The handle lever of a 125 A breaker rocks between the two cheeks of a steel frame. Each cheek needs a pivot for it.

- Datum: the frame cheek's inner face.
- Cheek: 1.5 mm steel with a 3.1 mm hole.
- Lever: its side is 1.5 mm thick and runs 0.2 mm from the datum. It sits on the pivot with an open notch, rounded to 5.2 mm, and is dropped on after the pivot is fixed.
- Springs press the lever onto each pivot with up to 90 N; it rocks 14.5° each way.
- A toggle's knee pin sweeps across the axis between the cheeks. Its end passes 2.4 mm inside the datum, so nothing may reach that far.
- Outside the cheek, the breaker's case leaves 0.8 mm.
- The pivot must never work loose, as it can't be reached once the case is shut.
- Greased for life, indoors up to 40 °C.
- 10,000 a year.

The knee pin crosses the axis, so a single pin from cheek to cheek is ruled out. I use a short shouldered stud on each side.

The lever rocks on a head 5 mm in diameter and 2 mm long. The lever's side ends 1.7 mm from the cheek, so the head carries its full thickness and stops 0.4 mm short of the knee pin.

A 3 mm shank passes through the cheek, and its tail is spun over to 4.5 x 0.5 mm. That can't unscrew, and it leaves 0.3 mm to the case, where no nut or screw head would fit.

The load acts 0.2 + 0.75 = 0.95 mm from the cheek. The shank bends at 90 x 0.95 / (π x 3³/32) = 32 N/mm², little for any steel. I can therefore choose a soft cold-heading steel, C10C, which spins over without cracking. One blow upsets the head from wire, and zinc plating protects it.

The model, in CadQuery:

```python
"""Lever pivot pin. A shouldered stud: the lever rocks on its head, and its tail is spun over outside the frame."""

import cadquery as cq

MECH_T = 1.5
MECH_PIN = 3
PIVOT_D, PIVOT_LONG, PIVOT_HEAD, PIVOT_HEAD_T = 5, 2, 4.5, 0.5  # the lever's pivots, riveted in the frame

pin = (
    cq.Workplane("XY")
    .circle(PIVOT_D / 2)
    .extrude(PIVOT_LONG)
    .faces("<Z")
    .workplane()
    .circle(MECH_PIN / 2)
    .extrude(MECH_T)
    .faces("<Z")
    .workplane()
    .circle(PIVOT_HEAD / 2)
    .extrude(PIVOT_HEAD_T)
)

result = pin
```
